A small round push button is needed for the centre of a five-button pad on a handheld transmitter. Two go in each set, so 60,000 a year.

Its switch sits on the pad's axis. The tip is 3.5 mm across and travels 0.25 mm at 1.6 N; heights count from that tip. A round way of 6.6 mm diameter leads through the case. It begins 1.4 mm up, where a lead-in opens its mouth to 7.2 mm, and narrows by 0.6 degrees a side toward the face. The face is at 9.5 mm, but it is dished by 0.7 mm round the pad, so the way ends at 8.8 mm. The four buttons around it start at a radius of 4.9 mm, and they move separately.

The button is laid in from the inside before the circuit board. It has to stay in when the case is turned over, and it must not load the switch at rest.

With 0.2 mm of play a side, the way leaves a 6.2 mm body. It tapers by 0.6 degrees like the way and ends 10.7 mm above the switch tip, 1.9 mm proud of the dish around it and 1.2 mm proud of the face.

The body is too slim for a separate shell and inner tube. I core it with a single 2.4 mm bore, 9.5 mm deep, which leaves 1.9 mm walls and a 1.2 mm roof. The ring round the bore rests on the 3.5 mm tip.

An 8 mm flange, 1 mm thick, holds the key in. Its 4 mm radius stays 0.9 mm inside the surrounding buttons, and it lies 0.4 mm under the case, so the switch is free at rest. The part is moulded in ABS, and the top edge has a 0.6 mm radius for the finger.

The model, in FreeCAD:

```python
"""Middle key. Its foot, which rests on the switch tip, is at z = 4.5; z = 0 is where the case's two shells meet."""

import math
import FreeCAD as App
import Part
from FreeCAD import Vector

FINE_DRAFT = 0.6
MIDDLE_KEY_D = 6.2
KEY_TOP = 15.2
KEY_WALL = 1
KEY_FLANGE = 0.9
KEY_BORE_D = 2.4
MAIN_TOP = -5
SWITCH_H = 9.5
KEY_FOOT = MAIN_TOP + SWITCH_H


def lean(height, angle):
    return height * math.tan(math.radians(angle))


diameter = MIDDLE_KEY_D

deep = KEY_TOP - KEY_WALL - 0.2 - KEY_FOOT
slope = lean(deep, FINE_DRAFT)
foot = Vector(0, 0, KEY_FOOT)

key = Part.makeCone(diameter / 2, diameter / 2 - lean(KEY_TOP - KEY_FOOT, FINE_DRAFT), KEY_TOP - KEY_FOOT, foot)
key = key.fuse(Part.makeCylinder(diameter / 2 + KEY_FLANGE, KEY_WALL, foot)).removeSplitter()
key = key.cut(Part.makeCone(KEY_BORE_D / 2, KEY_BORE_D / 2 - slope, deep, foot))
key = key.makeFillet(0.6, [e for e in key.Edges if e.CenterOfMass.z > KEY_TOP - 0.01])

result = key
Part.show(result)
```
